A 14 kg battery is lowered by hand into a plastic cage. Its plug must be centred to 0.4 mm before it meets the socket. You design the guide at one end of the cage's mouth. Origin: the battery's centre in plan, at the height of the cage's rim; look outward from there.

At 9 mm below the rim, the seated battery's end face lies 134.2 mm out. A ridge on it, 15.4 mm wide, reaches 140.7 mm and is centred 10 mm to the left. Face and ridge widen upward by 0.6 degrees a side. The cage's inner wall is 155.2 mm out at the rim and leans inward below by the same angle. Bosses for two 4.2 mm thread-forming screws open upward in the rim, 24 mm to either side of the middle and 162 mm out.

A battery put in the wrong way round must not go down. Expect knocks from the battery, 140 N sideways in flight, and rain. Quantity: 400 a year.

Guiding face, slot and lead-in all open upward, so one moulding holds them together without slides. Glass-filled PA6 takes the knocks.

The block is 64 mm wide and 33 mm high. Its lower 21 mm guide: the face stands 0.3 mm off the battery, and the slot leaves the ridge 0.2 mm on each side. Both lean by 0.6 degrees, as the battery does, so the gap stays even. Above, over 12 mm of height, the face falls back by 7 mm and the slot widens by 5 mm on each side, to catch a battery that comes down askew. Turned round, a battery brings its ridge 20 mm away from the slot and is stopped.

A 3 mm flange lies on the cage's rim and takes the two screws in 4.5 mm holes; the back stands 0.1 mm off the cage's wall and leans on it under a load along the battery. The load across the battery, 70 N at each end, goes through the slot into the two screws. From below the block is hollowed to walls of 2 to 3.5 mm, so that no thick place sinks. The back is thinner, 1.6 mm at its foot and 2.5 mm at the rim: it cools first, and the cage's wall backs it.

The part in CadQuery (millimetres):

```python
"""Left pack guide. The brief's origin lies at (276, 0, 754); outward is -y, left is +x and up is +z."""

import math
import cadquery as cq


def tan(degrees):
    return math.tan(math.radians(degrees))


def oblong(x0, x1, y0, y1):
    return [(x0, y0), (x1, y0), (x1, y1), (x0, y1)]


CLEAR = {3: 3.4, 4: 4.5, 5: 5.5, 6: 6.6, 8: 9}  # ISO 273 medium
DRAFT = 0.6  # on the deep walls of mouldings; short ones have 1 or more
BOTH = (-1, 1)
PACK_L = 275
CASE_INSET = 3
RIDGE_Y = 10
RIDGE_W = 16
RIDGE_X = 141
SIDE_PACK_X = 276
CAGE_L = 316
CAGE_Z = (470, 754)
CAGE_WALL = 2.8
BLOCK_W = 64
BLOCK_Z = (724, 745, 757)
BLOCK_LEAD = (5, 7)
BLOCK_END_Y = 167
BLOCK_WALL = 3
BLOCK_BOLTS = [(SIDE_PACK_X + 24 * a, 162) for a in BOTH]


def lofted(sections):
    """A ruled loft through sections (z, corners)."""
    wires = [cq.Wire.makePolygon([cq.Vector(x, y, z) for x, y in points], close=True) for z, points in sections]
    return cq.Workplane(obj=cq.Solid.makeLoft(wires, True))


BLOCK_FACE_Y, BLOCK_BACK_Y = PACK_L / 2 - CASE_INSET, CAGE_L / 2 - CAGE_WALL - 0.1


def guide_back(z):
    """The guide's back leans with the cage's wall."""
    return BLOCK_BACK_Y - (CAGE_Z[1] - z) * tan(DRAFT)


def guide_room():
    """Hollows the right guide from below, round the ridge's slot."""
    (low, knee, top), (across, along), x, wall, sections = BLOCK_Z, BLOCK_LEAD, SIDE_PACK_X + RIDGE_Y, BLOCK_WALL, []
    for z, wide, ramp, t in ((low, 0, 0, wall - 0.4), (knee - 1, 0, 0, wall), (top - wall, across - 1, along - 2, wall + 0.2)):
        (left, right), side = (SIDE_PACK_X + a * (BLOCK_W / 2 - t - (z - low) * tan(1)) for a in BOTH), RIDGE_W / 2 + wide + t
        front, floor, back = BLOCK_FACE_Y + ramp + t, RIDGE_X + ramp + t, guide_back(low) + 1 - t
        sections.append((z, [(left, front), (x - side, front), (x - side, floor), (x + side, floor),
                             (x + side, front), (right, front), (right, back), (left, back)]))
    return lofted(sections)


def make_right_pack_guide():
    """The mirror image, for the cage's other end. Face and slot lean as the battery does."""
    (low, knee, top), (across, along), x = BLOCK_Z, BLOCK_LEAD, SIDE_PACK_X + RIDGE_Y
    face, floor, half, lean = BLOCK_FACE_Y, RIDGE_X + 0.5, RIDGE_W / 2 - 0.1, (knee - low) * tan(DRAFT)
    sides = (
        cq.Workplane("XY", origin=(SIDE_PACK_X, (face + BLOCK_END_Y) / 2, low))
        .rect(BLOCK_W, BLOCK_END_Y - face + 10)
        .extrude(top - low, taper=1)
    )
    slot = lofted([(z, oblong(x - w, x + w, face - 1, y))
                   for w, y, z in ((half - lean, floor - lean, low), (half, floor, knee), (half + across, floor + along, top))])
    bolts = (
        cq.Workplane("XY", origin=(0, 0, top))
        .pushPoints(BLOCK_BOLTS)
        .circle(CLEAR[4] / 2)
        .extrude(CAGE_Z[1] - top)
    )
    return (
        cq.Workplane("YZ", origin=(SIDE_PACK_X - BLOCK_W / 2, 0, 0))
        .polyline([(face - lean, low), (guide_back(low), low), (BLOCK_BACK_Y, CAGE_Z[1]), (BLOCK_END_Y, CAGE_Z[1]),
                   (BLOCK_END_Y - 0.05, top), (face + along, top), (face, knee)])
        .close()
        .extrude(BLOCK_W)
        .intersect(sides)
        .cut(slot)
        .cut(guide_room())
        .cut(bolts)
    )


result = make_right_pack_guide().mirror("XZ")
```
